A sewer robot drives on four wheels inside a pipe of 200 mm bore. Design the tyre that goes on each steel hub.

- Datum: the wheel's outer face, 70 mm from the robot's centre plane; depths count inward from it.
- Hub: a boss of radius 22 reaches the outer face. A web lies 10 deep. A rim ring, radius 47 to 51.5, runs from 3 to 13 deep.
- Largest radius: 60 mm. A cap covers the outer face to radius 30.
- Load: about 500 N straight down on a wall sloping about 40°; one wheel may take 11 N·m of drive at peak.
- Wet liner, sewage and grit.
- 240 a year.

The tyre must grip a wet, sloping wall and stay on its hub. The steel is blasted and coated with a bonding agent, then natural rubber is pressed and cured on it, so the bond carries the drive: 11 N·m at radius 51.5 is 214 N. Soft rubber hands this to the steel close to the contact, so only some 30 mm of the 10 mm wide rim counts: 300 mm², or 0.7 MPa. A sound bond takes several MPa.

The rubber also fills the hub's recess and covers the rim's outer edge by 3 mm, so no steel edge meets the pipe.

The tread falls from radius 60 to 53.5 over 8.5 mm, a cone of 37°. The pipe's wall slopes 38 to 44° there, so the outer edge touches first and the rubber gives until the rest bears.

Thirty-two notches, 1.8 wide, let water out of the contact. They stop 1 mm above the steel and run straight across the tread, so a two-part mould opens along the axle without side cores.

The model, in CadQuery:

```python
"""Tyre for a pipe of 200 mm bore. z = 0 is the wheel's outer face and z points outward, so depths are negative"""

import cadquery as cq

WHEEL_R = 60
TYRE_X = 57
WHEEL_X = 70
HUB_R = 22
TYRE_FACE_R = 53.5
NOTCHES = 32
DISC_R, DISC_T, RIM_T, TYRE_SKIN = 51.5, 3, 4.5, 3  # the steel disc inside the tyre


def half_section(*corners):
    """Corners (radius, z) of a turned piece."""
    return cq.Workplane("XZ").polyline(corners).close()


DISC_BACK = TYRE_X - WHEEL_X
BOND_LINE = [(DISC_R, DISC_BACK), (DISC_R, -TYRE_SKIN), (DISC_R - RIM_T, -TYRE_SKIN), (DISC_R - RIM_T, DISC_BACK + DISC_T), (HUB_R, DISC_BACK + DISC_T), (HUB_R, 0)]

notches = (
    cq.Workplane("XY")
    .polarArray(TYRE_FACE_R + 4, 180 / NOTCHES, 360, NOTCHES)
    .rect(10, 1.8)
    .extrude(20, both=True)
)

tyre = (
    half_section(*BOND_LINE, (TYRE_FACE_R, 0), (WHEEL_R, DISC_BACK + 4.5), (WHEEL_R, DISC_BACK + 1), (WHEEL_R - 1, DISC_BACK))
    .revolve(360, (0, 0, 0), (0, 1, 0))
    .cut(notches)
)

result = tyre
```
